- In a bolted tower of aluminium profile, each rung end is pulled against a post by two M8 button-head screws. Their heads (14 mm) lie inside the post's groove. This part goes between heads and groove.
- Groove: mouth 8 mm wide, lips 4.5 mm thick. Behind the lips it is 27 mm wide for 4.5 mm, then tapers to 13 mm over the next 7 mm.
- Screws: on the groove's centre line, 50 mm apart, 10 kN of preload each.
- The closest rungs follow at a pitch of 100 mm along the groove.
- It has to slide along the groove with the screws already started.
- Dry indoor air. 336 a year.

Without a plate, a 14 mm head over an 8 mm slot touches the lips on only 48 mm². At 10 kN that is about 207 MPa, around the yield of the soft profile, so the joint would settle and loosen.

One steel plate under both heads spreads the load. At 76 × 24 mm it rests on two strips 8 mm wide, some 1,200 mm² for 20 kN, or about 16 MPa on average. Near the heads it is more: through 3 mm of steel the load spreads at about 45°, from the 14 mm head to a circle of 20 mm, which covers some 156 mm² of the lips. At 10 kN that is about 64 MPa, still under a third of the bare head's pressure.

Its 24 mm width leaves 1.5 mm each side in the groove, enough to slide. At 3 mm thick it stays within the groove's full-width part, and the 4.4 mm head still fits in the taper behind. The 76 mm length leaves 24 mm between plates where rungs follow at 100 mm. Two 9 mm holes, 50 mm apart, take the screws.

It is laser-cut from S235 and zinc-plated. The flat outline needs no other operation.

The part in build123d (millimetres):

```python
"""Joint plate."""

from typing import NamedTuple
from build123d import *

UP = (0, 0, 1)
DOWN = (0, 0, -1)
HANGING = (Align.CENTER, Align.CENTER, Align.MAX)
THREAD_PITCH = {2.5: 0.45, 3: 0.5, 4: 0.7, 5: 0.8, 6: 1, 8: 1.25, 10: 1.5, 12: 1.75, 16: 1.5, 20: 1.5, 25: 1.5}
CLEARANCE = {2.5: 2.9, 3: 3.4, 4: 4.5, 5: 5.5, 6: 6.6, 8: 9, 10: 11}
COUNTERBORE = {2.5: 5, 3: 6, 4: 8, 5: 10, 6: 11, 8: 15}
SUNK_HEAD = 2.24  # ISO 10642: head over thread
LEAD_IN = 0.5
DRILL_POINT = 0.3  # height of a drill's point over its diameter


class Holes(NamedTuple):
    """A row of like holes. kind: clear (counterbored by sink), sunk, tapped, reamed, seat (bored) or plain."""
    kind: str
    d: float
    spots: list
    depth: float
    way: tuple = DOWN
    sink: float = 0
    blind: bool = False
    fine: float = 0

    @property
    def pitch(self):
        return self.fine or THREAD_PITCH[self.d]

    @property
    def drill(self):
        if self.kind == "tapped":
            return round(self.d - self.pitch + 0.01, 1)
        return CLEARANCE[self.d] if self.kind in ("clear", "sunk") else self.d

    @property
    def drilled(self):
        """How deep the drill's full diameter goes."""
        return self.depth + self.blind * {"tapped": 3 * THREAD_PITCH.get(self.d, 0), "reamed": 1}.get(self.kind, 0)


def on(z, points):
    return [(x, y, z) for x, y in points]


GRID = 50
CORES = (-GRID / 2, GRID / 2)
JOINT_PLATE_L, JOINT_PLATE_W, JOINT_PLATE_T = 76, 24, 3  # steel, in the post's groove under the heads of a rung's screws
JOINT_PLATE_HOLES = Holes("clear", 8, on(JOINT_PLATE_T, [(x, 0) for x in CORES]), JOINT_PLATE_T)


def at(origin, z=UP, x=None):
    return Location(Plane(origin, x_dir=x, z_dir=z))


def cut_holes(*rows):
    for row in rows:
        with Locations(*[at(spot, -Vector(row.way)) for spot in row.spots]):
            Cylinder((row.d if row.kind == "tapped" else row.drill) / 2, row.depth, align=HANGING, mode=Mode.SUBTRACT)
            if row.sink:
                Cylinder(COUNTERBORE[row.d] / 2, row.sink, align=HANGING, mode=Mode.SUBTRACT)
            if row.kind == "sunk":
                Cone(row.d / 2, SUNK_HEAD * row.d / 2, (SUNK_HEAD - 1) * row.d / 2, align=HANGING, mode=Mode.SUBTRACT)
            if row.kind in ("seat", "reamed"):
                Cone(row.d / 2, row.d / 2 + LEAD_IN, LEAD_IN, align=HANGING, mode=Mode.SUBTRACT)
            if row.blind and row.kind != "seat":
                Cylinder(row.drill / 2, row.drilled, align=HANGING, mode=Mode.SUBTRACT)
                with Locations((0, 0, -row.drilled)):
                    Cone(0, row.drill / 2, DRILL_POINT * row.drill, align=HANGING, mode=Mode.SUBTRACT)


def rectangle(left, right, low, high, radius):
    with BuildSketch() as plan:
        with Locations(((left + right) / 2, (low + high) / 2)):
            RectangleRounded(right - left, high - low, radius)
    return plan.sketch


def centred(width, height, radius):
    return rectangle(-width / 2, width / 2, -height / 2, height / 2, radius)


def plate(outline, thickness, *rows):
    with BuildPart() as part:
        extrude(outline, thickness)
        cut_holes(*rows)
    return part.part


result = plate(centred(JOINT_PLATE_L, JOINT_PLATE_W, 3), JOINT_PLATE_T, JOINT_PLATE_HOLES)
```
